This plug closes either end of a door closer's oil cylinder; two per closer, 200,000 a year. Measure depths from the housing's end face, with which the plug must lie flush.

The port has a recess Ø35.3 × 4 deep, then a 30 degree lead-in 1.1 long, a seal bore Ø32.6 to 7.5 deep, and M32 × 1 thread to 14 deep. The seal is a 30 × 1.5 O-ring.

At one end the plug carries a steel spring seat, Ø26 × 2, whose outer face lies 8.5 deep, and it is screwed in against 445 N of spring, which later rises to 975 N. At the other it holds 60 bar, and a Ø24 piston nose can come within 11 mm of the end face. It must be driven by a key from outside and leave nothing standing out.

One plug has to serve both ends, so it is hollow inside: Ø26.4, from its inner end at 12.5 mm up to 8.5 mm. The hollow holds the spring seat at one end and gives the piston's nose room at the other.

I die-cast it in A380 aluminium and turn only the thread and O-ring groove. The groove is 30.2 mm in diameter, which leaves 1.2 mm for the 1.5 mm cord, a squeeze of 20%. A land outside it keeps the ring beyond the lead-in.

The hexagon socket is 5 deep and tapers from 22 to 21.2 mm across flats, so it leaves the die and still takes a 21 mm key. The web left behind it is at least 3.2 mm: 0.75 × 6 × (13.2/3.2)² = 77 MPa at 60 bar, about half the alloy's yield.

A pad Ø16, raised 0.3 mm, touches the spring seat, so the plug rubs on a small circle while it is screwed in.

The part in CadQuery (millimetres):

```python
"""End plug."""

import math

import cadquery as cq

GLAND_W = 2.2
GLAND_DEPTH = 1.2
SEAL_STEP = 0.6
LEAD_L = 1.1
GLAND_END = LEAD_L + GLAND_W
LAND_STEP = SEAL_STEP - 0.15
PLUG_D = 35
SOCKET_AF = 22
SOCKET_DEPTH = 5
SOCKET_DRAFT = 4.5
PLUG_THREAD = 32
PLUG_FLANGE = 4
PLUG_L = 12.5
CUP_D, CUP_DRAFT, PAD_Z, PAD_D, PAD_H = 26.4, 0.5, 8.5, 16, 0.3  # the plug's hollow, with a pad that turns on the spring seat


def section(points):
    """Half section of a round piece, from (diameter, height) points."""
    return cq.Workplane("XZ").polyline([(d / 2, z) for d, z in points]).close()


def gland(thread):
    return thread + SEAL_STEP - 2 * GLAND_DEPTH


def gland_profile(thread, top):
    """From the plug's thread to its flange: the O-ring's groove, and a land that keeps the ring past the lead-in."""
    return [(thread, top - GLAND_END), (gland(thread), top - GLAND_END), (gland(thread), top - LEAD_L), (thread + LAND_STEP, top - LEAD_L), (thread + LAND_STEP, top)]


PLUG_CUP = [(0, -PAD_Z), (PAD_D, -PAD_Z), (PAD_D + 4 * PAD_H, PAD_H - PAD_Z), (CUP_D - 2 * PAD_H, PAD_H - PAD_Z), (CUP_D, -PAD_Z), (CUP_D + CUP_DRAFT, -PLUG_L)]
PLUG_NOSE = [(PLUG_THREAD - 1.4, -PLUG_L), (PLUG_THREAD, 0.7 - PLUG_L)]
PLUG_RIM = [(PLUG_D, -PLUG_FLANGE), (PLUG_D, 0.3 - PLUG_FLANGE), (PLUG_D - 0.3, 0), (0, 0)]


def make_socket():
    r = SOCKET_AF / 2 / math.cos(math.pi / 6)
    corners = [(r * math.cos(i * math.pi / 3), r * math.sin(i * math.pi / 3)) for i in range(6)]
    return (
        cq.Workplane("XY")
        .polyline(corners)
        .close()
        .extrude(-SOCKET_DEPTH, taper=SOCKET_DRAFT)
        .edges("not >Z")
        .fillet(0.8)
    )


socket = make_socket()
plug = (
    section([*PLUG_CUP, *PLUG_NOSE, *gland_profile(PLUG_THREAD, -PLUG_FLANGE), *PLUG_RIM])
    .revolve(360, (0, 0, 0), (0, 1, 0))
    .cut(socket)
)

result = plug
```
